Under the nose of a quadcopter's 2.5 mm main plate, a small lid has to cover an M2 screw head, 3.8 mm across and 2 mm high, at (0, −53.3), and a cable tie that crosses at y −57.6 between x −10.2 and 10.2, measured from a datum on the centreline with y aft. M3 press nuts in the plate wait at (±16.3, −54) for 6 mm long button screws with heads 5.7 mm across and 1.65 mm high. A bumper ends at y −67, a countersunk screw begins at y −48.5, and the ground is 8.8 mm below the plate; the lid sees grass and scrapes but carries nothing, and 800 a year are needed.

This is a stiff lid with no load, so I print it in PA12 and pay for no tool. It is 5 mm deep, which leaves 3.8 mm to the ground, and 17 mm long, between the bumper and the countersunk screw.

Its pocket is 4 mm deep over a 1 mm floor. That clears the 2 mm screw head and the tie. The pocket spans the middle, and the ends stay solid round the two screws.

Each screw bears on 2.6 mm of material. With the 2.5 mm plate that makes 5.1 mm, so a 6 mm screw reaches 0.9 mm past the plate's top face, to the end of its nut. The head sits in a 6.4 mm counterbore, 0.75 mm below the surface, where scrapes don't reach it. The solid ends keep at least 1.4 mm of wall round that counterbore, thinnest at the lid's rear edge, and 1.7 mm toward the pocket. The 8.4 mm bosses in the program lie wholly within those ends, so they don't alter the shape.

The model, in OpenSCAD:

```openscad
// Front tray.

$fn = 96;
eps = 0.01;

M3_CLEAR = 3.2;
HEAD_ROOM_D = 6.4;  // ISO 7380 M3 head
FRONT_TRAY_NUT = [16.3, -54];
TRAY_H = 5;
TRAY_FLOOR = 1;
TRAY_BOSS_T = 2.6;
TRAY_BOSS_D = 8.4;
FRONT_POCKET = [[14.4, -65, 1], [14.8, -60.6, 1], [11.4, -58.4, 2], [11.4, -50.8, 1]];
FRONT_TRAY = [[16, -66.4, 2], [16.6, -62, 2], [20.6, -58.6, 3], [21.8, -49.4, 0.5]];

function xy(corner) = [corner[0], corner[1]];
function unit(v) = v / norm(v);

// The arc that rounds the corner "here" between its two neighbours.
function rounded(before, here, after, radius) =
    let (
        back = unit(before - here),
        on = unit(after - here),
        half = acos(back * on) / 2,
        centre = here + unit(back + on) * radius / sin(half),
        start = here + back * radius / tan(half) - centre,
        from = atan2(start[1], start[0]),
        turn = sign(back[1] * on[0] - back[0] * on[1]) * (180 - 2 * half),
        steps = ceil($fn * abs(turn) / 360)
    )
    [for (i = [0:steps]) centre + radius * [cos(from + turn * i / steps), sin(from + turn * i / steps)]];

// A flat face with straight sides between the corners [x, y, radius].
module profile(corners) {
    n = len(corners);
    polygon([
        for (k = [0:n - 1])
            each rounded(xy(corners[(k + n - 1) % n]), xy(corners[k]), xy(corners[(k + 1) % n]), corners[k][2])
    ]);
}

function both_halves(half) = concat(
    half,
    [for (k = [len(half) - 1:-1:0]) [-half[k][0], half[k][1], half[k][2]]]
);

module at_screws() {
    for (side = [1, -1])
        translate([side * FRONT_TRAY_NUT[0], FRONT_TRAY_NUT[1]])
            children();
}

difference() {
    translate([0, 0, -TRAY_H])
        linear_extrude(TRAY_H)
            profile(both_halves(FRONT_TRAY));

    // Pocket, clear of the screw bosses
    translate([0, 0, TRAY_FLOOR - TRAY_H])
        linear_extrude(TRAY_H - TRAY_FLOOR + eps)
            difference() {
                profile(both_halves(FRONT_POCKET));
                at_screws() circle(d = TRAY_BOSS_D);
            }

    // Screw holes, with room for the heads from below
    at_screws() {
        translate([0, 0, -TRAY_H - eps])
            cylinder(d = M3_CLEAR, h = TRAY_H + 2 * eps);
        translate([0, 0, -TRAY_H - eps])
            cylinder(d = HEAD_ROOM_D, h = TRAY_H - TRAY_BOSS_T + eps);
    }
}
```
